- Holds a short ribbed hose, the "barrel" of a toy rover's turret, in front of a building block. A light guide runs through both.
- Datum: a plane 0.1 mm ahead of the block's front face, where the hose begins.
- Block: ABS, 7.8 mm thick, round hole 4.9 with a recess 6.2 x 0.8 at each face. Nothing may stand out behind it.
- Hose: polypropylene, bore 4.5, 20 mm long, under 1 g, on the same axis.
- Light guide: soft rod, 3.0 across, threaded straight through afterwards.
- A child fits and removes it by hand; a light tug on the hose mustn't free it.
- Indoors; 100,000 a year.

The light guide comes first: a 3.1 bore runs from end to end, so the 3.0 rod slides through. That leaves walls of about 0.8, thin enough to spring.

The block end is a snap pin, 4.8 across and 7.8 long, which ends 0.1 short of the block's rear face while its collar's front lies on the datum. Slits 1.2 wide and 5.6 deep split it into two prongs. Their lips measure 5.2 and spring out into the far recess. Each prong bends 0.15 to pass the 4.9 hole, and 30° ramps on both sides of the lip let it come out again by hand, once the light guide is drawn out: round the rod, each prong has only 0.05 to bend. A 6.0 collar, 0.85 thick, sits in the near recess. The recess floor lies 0.9 behind the datum, so the pin can be pushed in only 0.05 further, and still ends 0.05 short of the rear face. A collar 0.7 thick would let it in by 0.2, and it would then stand out 0.1 behind the block, where nothing may.

The hose end is a plain spigot, 4.7 across and 6 long, with a lead-in. It stretches the 4.5 bore by 0.2, which is enough to hold so light a hose; the pull is to be tested.

Acetal suits the bending prongs. The pin is moulded lying in the parting, with two core pins for the bore.

CAD program (CadQuery, mm):

```python
"""Hose pin."""

import math
import cadquery as cq

PITCH = 8
BEAM_T = 7.8
HOLE_D = 4.9
RECESS_H = 0.8
AXLE_D = 4.7
PIN_D, PIN_BORE, COLLAR_D, COLLAR_T = 4.8, 3.1, 6, 1.7  # 0.1 of play in a round hole, 0.05 between collar and recess floor
LIP_D = 5.2
LIP_ANGLE = 30
SLIT_W = 1.2
SLIT_L = 5.6
SHORT = 0.2  # elements end this much short of the grid


def turned(profile):
    """A body of revolution about Z from (radius, z) points."""
    return cq.Workplane("XZ").polyline(profile).close().revolve(360, (0, 0, 0), (0, 1, 0))


def pin_end():
    """A hollow, slit pin from its collar's front face, on the datum plane, toward +z, into the block. The collar is COLLAR_T / 2 thick. Each lip is the shank's own round set outward, so that it sinks flush as its prong bends, and is ramped both ways."""
    end, r, high, slope = PITCH - SHORT, PIN_D / 2, (LIP_D - PIN_D) / 2, math.tan(math.radians(LIP_ANGLE))
    crest = PITCH - (PITCH - BEAM_T) / 2 - RECESS_H + (LIP_D - HOLE_D) / 2 / slope
    tip = r - (end - crest) * slope
    body = turned([(COLLAR_D / 2, 0), (COLLAR_D / 2, COLLAR_T / 2), (r, COLLAR_T / 2), (r, crest - 0.1), (tip, end), (0, end), (0, 0)])
    lip = turned([(0, crest - 1), (r - slope, crest - 1), (r, crest), (tip, end), (0, end)])
    bore = cq.Workplane("XY").circle(PIN_BORE / 2).extrude(end)
    slit = (
        cq.Workplane("XZ", origin=(0, 0, end))
        .slot2D(2 * SLIT_L, SLIT_W, 90)
        .extrude(COLLAR_D, both=True)
    )
    return (
        body
        .union(lip.translate((high, 0, 0)))
        .union(lip.translate((-high, 0, 0)))
        .cut(bore)
        .cut(slit)
    )


r, end = AXLE_D / 2, -PITCH + 2
axle = turned([(PIN_BORE / 2, 0), (r, 0), (r, end + 0.3), (r - 0.2, end), (PIN_BORE / 2, end)])

result = pin_end().union(axle)
```
